On top of a pool robot, a raised cover surrounds the pump's outlet and carries the charging socket. It lies in a tray in the top panel.

Datum: the outlet's axis on the tray's floor; x left, y tailward, z up.

- Tray: within x = ±100.8 and y = −58.8 to 57.8, narrower toward front and back, with a floor and walls that end at y = 40; behind that the filter lid's edge surrounds the deck, 0.4 mm further out, and swings up past it; 4 mm screw holes at (±82, −15) and (±42, 31).
- Pump duct: 64 mm bore, flared at its top, z = 13.5. The deck must centre on it.
- Pull-out grille: 59.6 mm skirt, with two barbs that hook under an edge 9 mm below its seat and let go at about 40 N.
- Charging socket at (63, 10): M16 thread 10 mm long, 24 mm flange, nut below. Its cap is 36 mm wide over its grip ribs, and the cap's strap passes down 22 mm behind.
- Hand space in front of y = −30, within x = ±64, except round the duct.
- Air must not stay trapped underneath.
- Full sun. 100,000 a year.

The deck faces the sun all summer, so it is moulded in ASA, which needs no paint. It is a shell with 2 mm walls, standing on the tray. Four bosses take screws from below, so none shows.

The outlet's bore is 60 mm wide. Under it hangs a collar with a conical outside, which finds the duct's flared mouth as the deck is lowered. The collar ends 9 mm below the outlet's rim, and that end is the edge the grille's barbs hook under.

A round pad gives the charging socket a flat seat with a 16.3 mm hole. A slot of 4.4 x 1.6 mm behind it takes the cap's strap.

The front is cut back and sloped for the hand, and only the outlet's ring bulges into that space. Two 3 mm holes, one on each side, let trapped air out.

The part in CadQuery (millimetres):

```python
"""Outlet deck, in the robot's coordinates: the brief's datum lies at (0, -13, 224)."""

from itertools import accumulate
from math import dist, radians, tan
import cadquery as cq

SIDES = (-1, 1)  # right, left
DRAFT, FINE_DRAFT = 1, 0.6
PILOT = {2.9: 2.3, 3.5: 2.8, 4.2: 3.4}
BOSS = {2.9: 6.0, 3.5: 7.0, 4.2: 8.4}
DECK = [(0, -71), (40, -69.5), (68, -63.5), (87, -49), (97, -32), (100, -13), (97, 5), (92, 23), (77, 39), (42, 43.5), (0, 44)]
DECK_CROWN = (0, 242.5, 238)
WELL_Y = (-114, -43)
WELL_X = (57, 64)
WELL_RAMP = (-32, 229)
TRAY_Z = 224
OUTLET_Y, OUTLET_R, OUTLET_RING_R, OUTLET_Z = -13, 30, 36.5, 243
SOCKET_AT = (63, -3)
SOCKET_Z = 242.7
TETHER_OFF = 22
DECK_SCREWS = [(82, -28), (42, 18)]


def slope(angle):
    return tan(radians(angle))


def rectangle(w, h, r, z, x=0, y=0):
    return cq.Sketch().rect(w, h).vertices().fillet(r).moved(cq.Location(cq.Vector(x, y, z)))


def between(*sections):
    return cq.Workplane().placeSketch(*sections).loft(ruled=True)


def pin(d, tip, root, x=0, y=0, draft=FINE_DRAFT):
    """A round boss or hole along z: d across at its tip, and wider toward its root."""
    long = abs(root - tip)
    return cq.Workplane(
        cq.Solid.makeCone(d / 2, d / 2 + long * slope(draft), long, cq.Vector(x, y, tip), cq.Vector(0, 0, root - tip))
    )


def pilot(size, floor, mouth, x=0, y=0):
    """The cored hole for a screw of that size, along z; it has its true size 5 from the mouth."""
    return pin(PILOT[size] - 2 * (abs(mouth - floor) - 5) * slope(FINE_DRAFT), floor, mouth, x, y)


def pad(w, h, tip, root, x=0, y=0, r=1, draft=DRAFT):
    """A rib, lug or pocket along z: w by h at its tip, and wider toward its root."""
    more = abs(root - tip) * slope(draft)
    return between(rectangle(w, h, r, tip, x, y), rectangle(w + 2 * more, h + 2 * more, r + more, root, x, y))


def blended(solid, r):
    """The solid with the edges of its top rounded by r, if there is one."""
    return solid.faces(">Z").edges().fillet(r) if r else solid


def mirrored(points):
    return [(s * x, y) for x, y in points for s in SIDES]


def outline(half, z, inset=0):
    """The smooth closed curve through a half plan and its mirror image, at height z."""
    steps = [dist(a, b) for a, b in zip(half, half[1:])]
    run = [0, *accumulate(steps)]

    def tangents(points):
        ends = [cq.Vector(points[1].x / steps[0], 0, 0), cq.Vector(-points[-2].x / steps[-1], 0, 0)]
        curve = cq.Edge.makeSpline(points, tangents=ends, parameters=run, scale=False)._geomAdaptor()
        return [cq.Vector(curve.DN(u, 1)) for u in run]

    points = [cq.Vector(x, y, z) for x, y in half]
    points = [p + cq.Vector(0, 0, 1).cross(way).normalized() * inset for p, way in zip(points, tangents(points))]
    ways = tangents(points)
    spans = [
        [points[k], points[k] + ways[k] * (step / 3), points[k + 1] - ways[k + 1] * (step / 3), points[k + 1]]
        for k, step in enumerate(steps)
    ]
    spans += [[cq.Vector(-p.x, p.y, p.z) for p in reversed(span)] for span in reversed(spans)]
    return cq.Wire.assembleEdges([cq.Edge.makeBezier(span) for span in spans])


def upright(half, inset, at, draft, z0=140, z1=260):
    """A half plan raised into a solid: true to size at height `at`, narrowing upward by the draft."""
    wires = [outline(half, z, inset + (z - at) * slope(draft)) for z in (z0, z1)]
    return cq.Workplane(cq.Solid.makeLoft(wires, True))


def crown(which, depth=0):
    """All that lies under a top surface, lowered by depth."""
    y, z, r = which
    return cq.Workplane("YZ", origin=(-250, y, z - r)).circle(r - depth).extrude(500)


def deck_body(depth=0):
    foot = TRAY_Z - 5 * bool(depth)
    well = pad(2 * WELL_X[1] + 2 * depth, 100 + 2 * depth, 215, 250, 0, WELL_Y[1] - 50.4, 8 + depth, DRAFT)
    ramp = between(*(
        rectangle(2 * (WELL_X[1] + depth + more), 100, 8 + depth, z - 0.4 * depth, 0, y - 50 + depth)
        for y, z, more in ((WELL_Y[1] - 1, WELL_RAMP[1] - 1, 0.1), (WELL_RAMP[0] + 4, 244, 1.5))
    ))
    ring = pin(2 * (OUTLET_RING_R - depth) - 0.3, OUTLET_Z - depth, foot, 0, OUTLET_Y, DRAFT)
    return (
        blended(upright(DECK, depth, 240, DRAFT, foot).intersect(crown(DECK_CROWN, depth)), 0 if depth else 1.2)
        .cut(well)
        .cut(ramp)
        .union(blended(ring, 0 if depth else 2))
        .union(pin(35 - 2 * depth, SOCKET_Z - depth, 236 - depth, *SOCKET_AT))
    )


deck = deck_body().cut(deck_body(2))

# holds the grille, and its cone finds the duct
collar = (
    cq.Workplane("XZ", origin=(0, OUTLET_Y, OUTLET_Z))
    .polyline([(0, -9), (OUTLET_R + 0.8, -9), (OUTLET_R + 1.45, -7.2), (OUTLET_R + 1.55, -1), (0, -1)])
    .close()
    .revolve(360, (0, 0, 0), (0, 1, 0))
)
deck = deck.union(collar)

for x, y in mirrored(DECK_SCREWS):
    deck = deck.union(pin(BOSS[3.5], TRAY_Z, DECK_CROWN[1] - 1.1 - y * y / (2 * DECK_CROWN[2]), x, y))

deck = deck.cut(pin(2 * OUTLET_R, OUTLET_Z - 10, OUTLET_Z + 1, 0, OUTLET_Y))

for x, y in mirrored(DECK_SCREWS):
    deck = deck.cut(pilot(3.5, 238, TRAY_Z, x, y))

socket = cq.Workplane(origin=(*SOCKET_AT, 238)).circle(16.3 / 2).extrude(7)
vents = cq.Workplane(origin=(0, 0, 239.5)).pushPoints([(s * 81.5, 4) for s in SIDES]).circle(1.5).extrude(5.5)  # air vents
tether = cq.Workplane(origin=(SOCKET_AT[0], SOCKET_AT[1] + TETHER_OFF, 238)).rect(4.4, 1.6).extrude(7)
deck = deck.cut(socket).cut(vents).cut(tether)

result = deck
```
